Under the nose of a gun pod on a toy robot's forearm there should be a cluster of three short black gun barrels. It is for looks only: nothing is fired and nothing turns. The pod offers a round socket, 7.06 mm in diameter and 3.2 mm deep, in the middle of its flat end. The forearm beside it reaches 2 mm past that end, 6 mm from the socket's axis. The toy is for children of six and up, who will pull at the cluster with as much as 90 N. One is needed for each robot, 100,000 a year.

Three tubes of 6.6 mm stand on a circle of 3.3 mm radius. Their centres are 5.7 mm apart, so they run into each other and form one stiff body with a 4 mm core between them. They are 9.5 mm long.

A stem of 7 mm by 3 mm fits the pod's socket and is cemented. It is round, so whoever cements it must point one barrel straight away from the forearm. The cluster then reaches 1.65 + 3.3 = 5 mm toward the forearm and clears it by 1 mm; a barrel turned toward it would reach 6.6 mm and foul it. The chamfer leaves 2.7 mm of flank, which sees 90 / (π x 7 x 2.7) = 1.5 MPa in a straight pull of 90 N. A sideways pull at the muzzles is worse: the foot levers on the pod some 4.5 mm from the axis and draws at the stem with 90 x 9.5 / 4.5 = 190 N, or 3.2 MPa on the flank. Well-made solvent joints in ABS bear 5 MPa and more. If the stem took all the bending, it would see 90 x 9.5 / 30 = 28 MPa, where ABS yields at about 40 MPa.

Black ABS, injection moulded, needs no paint. To limit sink marks the barrels and the stem are cored: the barrels have 3.6 mm bores that end 2 mm above their base, and the stem has a 4 mm bore from below. Both leave outer walls of 1.5 mm. Between neighbouring bores there are 2.1 mm, and in the middle 3 mm, where a slight sink stays hidden between the muzzles. The mould opens along the barrels and parts at their foot, so no slides are needed.

CAD program (build123d, mm):

```python
"""Barrels. They stand on z = 0, which meets the pod's flat end, with the stem below: the other way up than under the pod. The barrel on +x points away from the forearm."""

import math
from functools import cache
from build123d import *

DRAFT, PIN_DRAFT, SHELL_DRAFT, SHUT_DRAFT = 0.8, 0.6, 1.5, 3  # degrees; the last on the edges of deep openings, where the mould's halves shut on each other
LEAD = 0.3


def toward(start, length, angle):
    """The place at a length and an angle from another."""
    return start[0] + length * math.cos(math.radians(angle)), start[1] + length * math.sin(math.radians(angle))


BARREL_D = 6.6
BARREL_CIRCLE = 3.3
BARREL_L = 9.5
BARREL_STEM_D = 7
BARREL_STEM_L = 3


def blend(rows, t):
    """The point at t (0 to 1) of the smooth curve that the rows guide: a clamped cubic B-spline."""
    spans = len(rows) - 3
    knots = [0] * 3 + list(range(spans + 1)) + [spans] * 3
    s = t * spans
    k = min(max(int(s), 0), spans - 1)
    near = list(rows[k:k + 4])
    for level in (1, 2, 3):
        for i in range(3, level - 1, -1):
            share = (s - knots[k + i]) / (knots[k + i + 4 - level] - knots[k + i])
            near[i] = [a + share * (b - a) for a, b in zip(near[i - 1], near[i])]
    return near[3]


def arch(row, s):
    """The point at s (0 to 2) of a row's section, from one rim over the crown to the other."""
    along, low, high, depth, flank, crown = row
    t = 1 - abs(1 - s)
    b1, b2, b3 = 3 * t * (1 - t) ** 2, 3 * t * t * (1 - t), t ** 3
    across = math.copysign(1 - b3 - b2 * (1 - crown), s - 1)
    return Vector((low + high) / 2 + across * (high - low) / 2, along, depth * (b1 * flank + b2 + b3))


def rounded(points, grow=0.0):
    """A closed wire through corners (u, v) or (u, v, radius), moved outward by grow."""
    spots = [Vector(*p[:2]) for p in points]
    sense = math.copysign(1, sum(a.cross(b).Z for a, b in zip(spots, spots[1:] + spots[:1])))
    corners = []
    for i, point in enumerate(points):
        come, go = (spots[i] - spots[i - 1]).normalized(), (spots[(i + 1) % len(spots)] - spots[i]).normalized()
        turn = math.atan2(come.cross(go).Z, come.dot(go)) * sense
        out = (come + go).normalized().cross(Vector(0, 0, sense))
        tip = spots[i] + out * (grow / math.cos(turn / 2))
        radius = max(point[2] + math.copysign(1, turn) * grow, 0.1) if len(point) > 2 else 0
        back = radius * abs(math.tan(turn / 2))
        corners.append((tip - come * back, tip - out * math.copysign(radius / math.cos(turn / 2) - radius, turn), tip + go * back, radius))
    edges = []
    for (start, middle, end, radius), following in zip(corners, corners[1:] + corners[:1]):
        if radius:
            edges.append(Edge.make_three_point_arc(start, middle, end))
        edges.append(Edge.make_line(end, following[0]))
    return Wire(edges)


def oblong(u0, u1, v0, v1, radius=None):
    return [(u, v, radius) if radius else (u, v) for u, v in ((u0, v0), (u1, v0), (u1, v1), (u0, v1))]


class Half:
    """One side of a parting plane. Places are (u, v) in the plane and w away from it; prisms and pins have draft unless it is set to 0."""

    def __init__(self, plane, way=1):
        self.plane, self.way = plane, way
        self.pull = plane.z_dir * way

    def at(self, u, v, w=0):
        return self.plane.from_local_coords((u, v, self.way * w))

    def level(self, w):
        return self.plane.offset(self.way * w)

    def seat(self, at, w):
        """Where a piece stands whose z points away from the parting, and whose y is v."""
        return Plane(self.at(*at, w), x_dir=self.plane.y_dir.cross(self.pull), z_dir=self.pull).location

    @cache
    def skin(self, rows, grow=0.0, swell=None):
        """A sculpted half body, grown outward by grow. A row is (v, u from, u to, depth, fullness of flank, of crown).

        swell: (centre, half sizes, height) of a dome on it.
        """
        count, step, lean = 4 * (len(rows) - 3), 1e-3, math.tan(math.radians(SHELL_DRAFT))

        def spot(t, s):
            row = blend(rows, t)
            along = arch(blend(rows, min(t + step, 1)), s) - arch(blend(rows, max(t - step, 0)), s)
            normal = (arch(row, min(s + step, 2)) - arch(row, max(s - step, 0))).cross(along).normalized()
            if t in (0, 1):
                normal = Vector(0, 2 * t - 1, 0)
            if s in (0, 2):
                normal = Vector(normal.X, normal.Y, 0).normalized()
            point, dome = arch(row, s), 0
            if swell:
                spread = sum(((p - c) / r) ** 2 for p, c, r in zip(self.at(*point), *swell[:2]))
                dome = swell[2] * math.log1p(math.exp(4 * (1 - spread))) / 4 if 0 < t < 1 else 0
            return self.at(*(point + normal * (grow + dome - point.Z * lean)))

        dome = Face.make_surface_from_array_of_points([[spot(i / count, j / 12) for j in range(25)] for i in range(count + 1)], tol=0.01, min_deg=3, max_deg=3)
        rims = sorted(dome.edges(), key=lambda e: abs(self.plane.to_local_coords(e @ 0.5).Z))
        chords = [Edge.make_line(e @ 0, e @ 1) for e in rims[2:]]
        caps = [Face(Wire([e, chord])) for e, chord in zip(rims[2:], chords)]
        return Solid(Shell([dome, *caps, Face(Wire(rims[:2] + chords))]))

    def only(self, shape):
        """What lies on this side of a shape."""
        return shape & self.prism(oblong(-300, 300, -300, 300), 0, 100, draft=0)

    def wedge(self, shape, u0, u1, v0, v1):
        """What lies on this side of a shape, between faces that have draft."""
        return shape & self.prism(oblong(u0, u1, v0, v1), 0, 30, draft=PIN_DRAFT)

    def prism(self, outline, start, end, grow=0.0, draft=DRAFT):
        """An outline drawn from w = start to w = end, narrowing as it goes."""
        less = abs(end - start) * math.tan(math.radians(draft))
        return Solid.make_loft([self.level(start) * rounded(outline, grow), self.level(end) * rounded(outline, grow - less)], ruled=True)

    def opening(self, outline, end, true_at, grow=0.0):
        """An opening in the seam, whose edges lean for the mould's halves to shut on. It has the outline's size at w = true_at."""
        return self.prism(outline, -1, end, grow + (true_at + 1) * math.tan(math.radians(SHUT_DRAFT)), SHUT_DRAFT)

    def turned(self, at, profile):
        """A profile of (radius, w) revolved about the pull."""
        return Solid.revolve(Face(Wire.make_polygon([self.at(at[0] + r, at[1], w) for r, w in profile])), 360, Axis(self.at(*at), self.pull))

    def pin(self, at, d, start, end, draft=PIN_DRAFT, lead=0.0):
        """A round boss or hole of diameter d at w = start, narrowing to w = end; lead flares (+) or chamfers (-) its start."""
        r, way = d / 2, math.copysign(1, end - start)
        mouth = [(r + lead, start), (r, start + way * abs(lead))] if lead else [(r, start)]
        return self.turned(at, [(0, start), *mouth, (r - abs(end - start) * math.tan(math.radians(draft)), end), (0, end)])


UP = Half(Plane.XY)

places = [toward((0, 0), BARREL_CIRCLE, angle) for angle in (0, 120, 240)]
with BuildPart() as barrels:
    add([UP.pin(at, BARREL_D, 0, BARREL_L) for at in places] + [UP.pin((0, 0), 4, 0, BARREL_L - 0.8)])
    add(UP.pin((0, 0), BARREL_STEM_D, -BARREL_STEM_L, 0, 0, lead=-LEAD))
    add([UP.pin(at, BARREL_D - 3, BARREL_L, 2) for at in places] + [UP.pin((0, 0), BARREL_STEM_D - 3, -BARREL_STEM_L, 0)], mode=Mode.SUBTRACT)

result = barrels.part
```
